Beside the teeth of a timing-belt pulley, something must keep the belt from wandering off sideways, and also pass the pulley's end thrust to a ball bearing. Take the pulley's shoulder, at the end of its teeth, as datum. From there a hub of 20.01 mm diameter runs outward, with a radius of 0.4 mm at its root. The bearing's inner ring, 23.8 mm across, begins 1.5 mm from the shoulder, and its fixed outer ring must not be touched. The bearing's housing, 37 mm across, begins at 1.6 mm. The belt's back runs at a radius of 17.1 mm, and screw lugs leave free room up to a radius of 22 mm. The part turns with the pulley at up to 300 rpm, in a closed, dry box. Yearly need: 3,200.

The flange is a spacer 1.5 mm thick in the middle and a belt guard outside. It is turned from 6061 tube and parted off, which wastes little on a ring with a 20.1 mm bore.

The disc is 36 mm across, so it stands 0.9 mm above the belt's back. It is only 1 mm thick, which keeps it 0.6 mm from the fixed housing. A raised ring of 23 mm diameter makes up the other 0.5 mm. Being smaller than the inner ring's 23.8 mm, it bears on that ring alone.

The bore has 0.09 mm of play on the hub, so the flange slips on by hand. Its edge on the pulley's side has a 0.5 mm chamfer. Without that, the flange would ride on the 0.4 mm root radius, sit crooked and use up the bearings' end float.

The belt's face points outward in the lathe, so face, bore and chamfer are cut before parting.

The part in CadQuery (millimetres):

```python
"""Pulley flange."""

import cadquery as cq

HUB_D = 20
FLANGE_D, FLANGE_T, FLANGE_HUB_D, FLANGE_HUB_T, FLANGE_PLAY = 36, 1, 23, 0.5, 0.1
FLANGE_CHAMFER = 0.5  # in the bore: it clears the R0.4 at the root of the pulley's shoulder, so that the flange lies flat

inner, top = (HUB_D + FLANGE_PLAY) / 2, FLANGE_T + FLANGE_HUB_T

result = (
    cq.Workplane("XZ")
    .polyline([
        (inner + FLANGE_CHAMFER, 0),
        (FLANGE_D / 2, 0),
        (FLANGE_D / 2, FLANGE_T),
        (FLANGE_HUB_D / 2, FLANGE_T),
        (FLANGE_HUB_D / 2, top),
        (inner, top),
        (inner, FLANGE_CHAMFER),
    ])
    .close()
    .revolve(360, (0, 0), (0, 1))
)
```
